- Carries the glass code disc of an encoder on its spindle.
- Datum: rear face of the last spindle bearing's inner ring; distances run rearward.
- Spindle: 8.004 mm across, ends at 4.0 mm.
- A shim 10 mm across, 0.4 mm thick as a rule and chosen from 0.1 to 0.7 mm, lies between bearing and hub and sets the disc's height.
- Disc: bore 10 mm, 1 mm thick, underside at 1.5 mm. It is centred by its printed lines under a microscope, not by its bore, then fixed.
- An emitter holder starts at 10.5 mm radius above the disc; a circuit board lies at 5.0 mm.
- 4500 rpm, up to 96 °C. The disc must run flat, since its reading gap is 0.2 mm.
- Yearly need: 30,000.

The disc's flatness depends on the flange's face against it being parallel to the nose's end, which stands on the shim. The bore cannot square the hub: its 0.026 mm of play over 3.3 mm would let the disc lean by 0.11 mm at its lines, 14.5 mm out. So both faces and the bore are cut in a single chucking on a bar lathe. Brass C360 suits that: it cuts cleanly and leaves little burr.

The disc lies against a flange 18 mm across and 1.5 mm thick, which ends 1.5 mm short of the emitter holder and 1 mm below the board. The nose through the disc is 9.8 mm across. That leaves 0.1 mm all round in which to shift the glass until its lines run true, before the adhesive sets.

The bore is 8.03 mm, so a film of adhesive fits round the spindle and no press force reaches the bearings. The hub is 3.6 mm long and stands on the shim, which takes up the height errors of the whole stack. A chamfer at the nose end of the bore eases it on.

The part in build123d (millimetres):

```python
"""Disc hub.

z = 0 is the nose's end, which stands on the shim, 0.4 mm rearward of the bearing's face; z runs rearward.
"""

from functools import cache
from build123d import *

FRONT_L, FRAME_L, REAR_L = 15, 90, 6
ENCODER_BEARING = (8, 16, 5, 10.6, 2.4)  # 688
RING_CHAMFER = 0.3
ENCODER_WAVE = (15.6, 12.8, 0.2, 1)
GLUE = 0.03
COUPLING_L = 5
SHOULDER_L = 1
HOUSING_L = 10
SPACER_T = ENCODER_WAVE[3]  # between the inner rings; the wave washer between the outer rings preloads the pair back to back
SPINDLE_L = 2 * ENCODER_BEARING[2] + SPACER_T
DISC_T = 1
DISC_GAP = 0.2
DISC_HUB_D, DISC_HUB_T, DISC_HUB_NOSE = 18, 1.5, 9.8  # the disc is centred by its lines, then bonded
DISC_HUB_BORE = ENCODER_BEARING[0] + GLUE
GAP_SHIM_T = 0.4  # chosen from 0.1 to 0.7 to set the disc's gap
DETECTOR_T = 1
ARRAY_T = 1
MASK_T = 0.3
REAR_Z = FRONT_L + FRAME_L
REAR_FACE_Z = REAR_Z + REAR_L
STUB_Z = REAR_FACE_Z + 2  # the encoder's shaft stops on this shoulder
HOUSING_Z = STUB_Z + COUPLING_L + SHOULDER_L
DETECTOR_Z = HOUSING_Z + HOUSING_L
DETECTOR_TOP_Z = DETECTOR_Z + DETECTOR_T
DISC_HUB_Z = HOUSING_Z + SPINDLE_L + GAP_SHIM_T
DISC_Z = DETECTOR_TOP_Z + ARRAY_T + MASK_T + DISC_GAP
DISC_HUB_L = DISC_Z + DISC_T + DISC_HUB_T - DISC_HUB_Z


def half_section(points):
    """A closed outline of (radius, z), to revolve about the axis."""
    with BuildSketch(Plane.XZ) as sketch:
        with BuildLine():
            Polyline(*points, close=True)
        make_face()
    return sketch.sketch


@cache
def make_disc_hub():
    bore, nose, flange, c = DISC_HUB_BORE / 2, DISC_HUB_NOSE / 2, DISC_HUB_L - DISC_HUB_T, RING_CHAMFER
    with BuildPart() as hub:
        revolve(half_section([(bore, c), (bore + c, 0), (nose, 0), (nose, flange), (DISC_HUB_D / 2, flange), (DISC_HUB_D / 2, DISC_HUB_L), (bore, DISC_HUB_L)]), Axis.Z)
    return hub.part


result = make_disc_hub()
```
